A drone's rotor would lift out of its bearings without this part, which turns with the shaft at up to 5,040 rpm. Take the underside of the lower bearing as zero. The shaft is 15 mm across and ends 1 mm above it, with three M3 threads, 5.8 mm deep, on a 4.2 mm radius. The bearing's inner ring is 19.2 mm outside, and nothing may touch the outer ring or shields. A shim of 15.1 × 19 mm, 0.1 to 0.5 mm thick, lies against the inner ring and has to be centred. Below there is a fixed floor at 3 mm, in a well 32 mm across that rain can reach. It holds 100 N of lift plus 47 N of bearing preload, from a wave washer between the rotor's hub and the upper bearing, and must not work loose in either sense of turning. Quantity: 1,200 a year.

A single central screw could be unwound by the rotor's own starts and stops. Three screws off the axis can't be, whichever way the motor turns, and each carries only about 50 N. Vibration could still loosen them, so their threads get medium thread locker.

The part is a turned disc of 7075, anodised against the wet. Its flange is 19 mm across, so it bears on the inner ring alone, and 1.8 mm thick. A spigot of 14.9 mm, 1.2 mm high, centres both the shim and the part in the bearing, and seats on the shaft's end. Because it stops there, the shim alone decides how far the hub is drawn down on the wave washer, and so the preload.

The screw heads are countersunk, since the floor is close. With a 0.2 mm shim the flange hangs 2 mm below the bearing and clears the floor by 1 mm. The total height of 3 mm leaves 5 mm of an M3 × 8 screw in the shaft.

The model, in CadQuery:

```python
"""Retainer. Its spigot centres the shim, and itself in the lower bearing.

z = 0 is the flange's underside, 2 mm below the underside of the bearing, and z points up to the shaft.
BEARING_LOW and SHAFT_FOOT are heights in the whole unit, whose zero is 36.5 mm below the bearing.
"""

import math
import cadquery as cq

LEAD_IN = 0.3
SHAFT_D = 15
BEARING_LOW = 36.5
SLIP = 0.1
SHAFT_FOOT = 37.5
SHIM_T = 0.2  # the nominal shim, which fixes the spigot's height: leave it so when another, from 0.1 to 0.5, is fitted to set the wave washer's height
RETAINER_D, RETAINER_FLANGE, RETAINER_HOLE_D, RETAINER_SINK_D = 19, 1.8, 3.2, 6.72  # for ISO 10642 M3
RETAINER_R = 4.2
RETAINER_ANGLES = (0, 120, 240)
RETAINER_Z = BEARING_LOW - SHIM_T - RETAINER_FLANGE
RETAINER_H = SHAFT_FOOT - RETAINER_Z


def polar(r, angle):
    return r * math.cos(math.radians(angle)), r * math.sin(math.radians(angle))


r, spigot = RETAINER_D / 2, (SHAFT_D - SLIP) / 2
retainer = (
    cq.Workplane("XZ")
    .polyline([(0, 0), (r - LEAD_IN, 0), (r, LEAD_IN), (r, RETAINER_FLANGE), (spigot, RETAINER_FLANGE), (spigot, RETAINER_H - LEAD_IN), (spigot - LEAD_IN, RETAINER_H), (0, RETAINER_H)])
    .close()
    .revolve(360, (0, 0, 0), (0, 1, 0))
    .faces("<Z")
    .workplane(origin=(0, 0, 0))
    .pushPoints([polar(RETAINER_R, -a) for a in RETAINER_ANGLES])
    .cskHole(RETAINER_HOLE_D, RETAINER_SINK_D, 90)
)

result = retainer
```
